Enamelled wire must not touch the iron in the slots of a motor stator fed from a 325 V link, at winding temperatures up to 155 °C. The slot is 31.5 mm long, with a flat bottom 10.2 mm wide and 0.8 mm corners, straight sides 13.35 mm long that close in by 10° each, and 0.6 mm corners where it turns under the tooth tips to a 2.4 mm mouth; at both ends a moulded insulator 2.8 mm thick continues the slot. The wire is laid by needle through the mouth, the slot is later potted, and 72,000 liners are needed a year.

The liner has to cover all the iron that the wire can reach and take as little copper room as possible. It is a 0.25 mm PET laminate faced with aramid paper for the heat, cut on a steel-rule die and formed hot into a U.

Its folds follow the slot's corners, with outside radii of 0.8 and 0.6 mm, so it lies flat on the iron. At the top each side ends in a lip about 1.6 mm long, folded in under the tooth tip. That covers the tip's inner face and stops just short of the mouth, so the needle doesn't catch it.

The liner is 35.5 mm long and stands out 2 mm at each end. These cuffs reach into the end insulators, so no bare edge of the stack shows at the joint. They stay within the insulators' 2.8 mm.

The part in OpenSCAD (millimetres):

```openscad
// Slot liner. A U whose back lies on z = 0 and whose lips fold in under the teeth's tips; it runs along y.

$fn = 96;

SLOTS = 18;
SHEETS = 90;
SHEET_T = 0.35;
STACK_L = SHEETS * SHEET_T;
TOOTH_W = 4.5;
SLOT_BOTTOM = 41.8;
SLOT_CORNER_R = 0.8;
SLOT_MOUTH = 2.4;
TIP_END = 27.9;  // distance from the axis
TIP_ROOT = 28.7;  // distance from the axis
TIP_ROOT_R = 0.6;
HALF_PITCH = 180 / SLOTS;
LINER_T = 0.25;
LINER_CUFF = 2;

function polar(radius, angle) = radius * [cos(angle), sin(angle)];

function slope(length, angle) = length * tan(angle);

function reverse(points) = [for (i = [len(points) - 1 : -1 : 0]) points[i]];

// The point that lies along a tooth and off its middle, seen from the slot on the x axis.
function beside_tooth(along, off) = polar(along, HALF_PITCH) + polar(off, HALF_PITCH - 90);

SLOT_HALF_W = slope(SLOT_BOTTOM, HALF_PITCH) - TOOTH_W / 2 / cos(HALF_PITCH);
SLOT_ROOT = beside_tooth(TIP_ROOT, TOOTH_W / 2);
TIP_CORNER = [TIP_END, SLOT_MOUTH / 2];
LINER_L = STACK_L + 2 * LINER_CUFF;
TIP_SLOPE = SLOT_ROOT - TIP_CORNER;
LINER_FOLDS = [  // angle, outside radius, and the length that follows: the leg along the tooth, and the lip under its tip
    [90 + HALF_PITCH, SLOT_CORNER_R, norm(SLOT_ROOT - [SLOT_BOTTOM, SLOT_HALF_W])],
    [atan2(TIP_SLOPE[1], TIP_SLOPE[0]) - HALF_PITCH, TIP_ROOT_R, norm(TIP_SLOPE) - 0.15],
];

// Direction of the outer face before fold i, and the sharp corner where that fold lies.
function heading(i) = i == 0 ? 0 : heading(i - 1) + LINER_FOLDS[i - 1][0];
function corner(i) = i == 0
    ? [SLOT_HALF_W, 0]
    : corner(i - 1) + polar(LINER_FOLDS[i - 1][2], heading(i));

// The arc of fold i, at a depth below the outer face.
function bend(i, depth) =
    let (
        angle = LINER_FOLDS[i][0],
        radius = LINER_FOLDS[i][1],
        centre = corner(i) + polar(radius / cos(angle / 2), heading(i) + angle / 2 + 90),
        steps = ceil($fn * angle / 360)
    )
    [for (k = [0 : steps]) centre + polar(radius - depth, heading(i) - 90 + angle * k / steps)];

module liner_profile() {
    outside = concat(bend(0, 0), bend(1, 0));
    inside = concat(bend(0, LINER_T), bend(1, LINER_T));
    lip = corner(2);
    edge = lip + polar(LINER_T, heading(2) + 90);
    side = concat(outside, [lip, edge], reverse(inside));
    polygon(concat(side, [for (p = reverse(side)) [-p[0], p[1]]]));
}

module liner() {
    rotate([90, 0, 0])
        linear_extrude(height = LINER_L, center = true)
            liner_profile();
}

liner();
```
